- One of two upright side plates of a box beam that carries a cart's two drive wheels and rocks on a central pin.
- Datum: the beam's underside and its middle. The pin's tube, 130 across, passes through 91 above the underside.
- The box is 220 wide over both webs. Plates 20 thick and 180 wide join them at top and bottom; the bottom one ends at ±955, short of the wheels, and has a 24 mm hole in the middle.
- Bearing pads, 100 wide, are welded underneath at ±913 and ±1,287.
- Wheels: 400 across and 250 wide, centred at ±1,100, axle 178 below the underside and midway between the webs.
- Stops on the frame are 190 above the underside and reach out to 560 from the middle. The wheels must be free to rise and fall 15 mm.
- Load: 86 kN upward at each wheel, shared by both webs.
- 60 webs a year.

The swing fixes the depth. A wheel that rises 15 mm lifts the beam by 15 × 560 / 1,100 = 7.6 mm at the edge of the stop, so the web may be 182 mm deep under a stop at 190.

Within that depth the box must carry 86 × 1.1 = 95 kN m at its middle. With 20 mm webs the stress through the tube's bore and the grease hole is about 160 MPa, not counting the welded-in tube. S355 leaves a factor of two.

The web is 2,660 mm long, so it reaches over nearly all of the outer pads. Its inner face lies 90 mm from the axle's line, where the wheel's top stands 0.6 mm above the underside. A straight edge would touch the tread. Each web therefore has a notch over each wheel, 266 wide and 22 deep, with 15 mm corner radii. It clears the wheel by 8 mm at each side and ends 4 mm short of the pads.

Laser cutting makes the outline, the notches and the 130.3 mm hole at once.

The part in FreeCAD (millimetres):

```python
"""Rocker web. X runs along the beam from its middle, Y up from the floor; the beam's underside is at Y = 378."""

import FreeCAD as App
import Part
from FreeCAD import Vector

SIDES = (1, -1)  # the wheel toward +X, then the one toward -X
TRACK_Y = 1100
SEAM_PLAY = 0.3
WHEEL_D = 400
WHEEL_W = 250
AXLE_Z = WHEEL_D / 2
HOUSING_H = 150
PAD_SEAT = 28
ROCKER_L = 2660
ROCKER_H = 182
ROCKER_T = 20
ROCKER_Z = AXLE_Z + HOUSING_H + PAD_SEAT
PIVOT_Z = ROCKER_Z + ROCKER_H / 2
WHEEL_NOTCH_W = WHEEL_W + 16
WHEEL_NOTCH_H = 22
TUBE_D = 130


web = Part.makeBox(ROCKER_L, ROCKER_H, ROCKER_T, Vector(-ROCKER_L / 2, ROCKER_Z, 0))

for s in SIDES:
    corner = Vector(s * TRACK_Y - WHEEL_NOTCH_W / 2, ROCKER_Z - WHEEL_NOTCH_H, 0)
    notch = Part.makeBox(WHEEL_NOTCH_W, 2 * WHEEL_NOTCH_H, ROCKER_T, corner)
    upright = [e for e in notch.Edges if abs(e.CenterOfMass.z - ROCKER_T / 2) < 0.001]
    web = web.cut(notch.makeFillet(15, upright))

web = web.cut(Part.makeCylinder((TUBE_D + SEAM_PLAY) / 2, ROCKER_T, Vector(0, PIVOT_Z, 0)))

result = web
Part.show(result)
```
